- Front support of a 3.9 kg floor robot: it rolls on hard floors and rugs while its fork swivels freely, with a trail of only 5 mm.
- Load: about 4 N standing, and 21 N when the drive wheels hang free and the robot rests on this part and its tail. Speed: 0.3 m/s.
- It turns on a fixed steel pin, 2.5 mm in diameter, 11 mm above the floor.
- The fork's slot is 20.4 mm wide and leaves a radius of 12 mm free round the pin in the middle, but only 9 mm near the slot's sides.
- Hair, grit and damp get in, and nobody will oil it.
- It must not mark floors. Make 50,000 a year.

With so little trail, the roller must turn on the spot easily. A barrel shape does that: it is 22 mm in diameter at the crown and 16.4 mm at the ends, so on a hard floor it touches only near the middle. The 19 mm width spreads the load on rugs and leaves 0.7 mm to the fork on each side.

Acetal runs dry on steel and does not mind damp. The bore is 2.7 mm over a 2.8 mm land in the middle, and opens slightly to both ends, so the two core pins draw. Even 21 N on that land is only 21 / (2.5 × 2.8) = 3 MPa.

The mould parts at the crown, where both halves are widest. Each end is cored 8.3 mm deep between a 6 mm hub and the shell, down to a 2.4 mm web. The shell is 1.4 mm at its ends and thickens to about 4 mm under the crown, so a slight sink mark there is accepted.

The model, in CadQuery:

```python
"""Caster roller, drawn on end: its axis is z, with z = 0 in the middle of its width. On the robot the axis lies level."""

import math

import cadquery as cq

DRAFT = 0.6
SIDES = (1, -1)  # left, right
CASTER = dict(r=11.0, end=8.2, wide=19.0)  # the roller's radius at the crown and at the ends, and its width


def pocket(outer, inner, mouth, floor, draft=DRAFT):
    """A ring-shaped pocket from its mouth to its floor; its sides lean in by the draft on the way."""
    lean = abs(floor - mouth) * math.tan(math.radians(draft))
    return (
        cq.Workplane("XZ")
        .polyline([(inner, mouth), (outer, mouth), (outer - lean, floor), (inner + lean, floor)])
        .close()
        .revolve(360, (0, 0), (0, 1))
    )


c = CASTER
half = c["wide"] / 2
roller = (
    cq.Workplane("XZ")
    .moveTo(c["end"], -half)
    .threePointArc((c["r"], 0), (c["end"], half))
    .lineTo(1.47, half)
    .lineTo(1.35, 1.4)
    .lineTo(1.35, -1.4)
    .lineTo(1.47, -half)
    .close()
    .revolve(360, (0, 0), (0, 1))
)
for way in SIDES:
    roller = roller.cut(pocket(c["end"] - 1.4, 3, way * half, way * 1.2))

result = roller
```
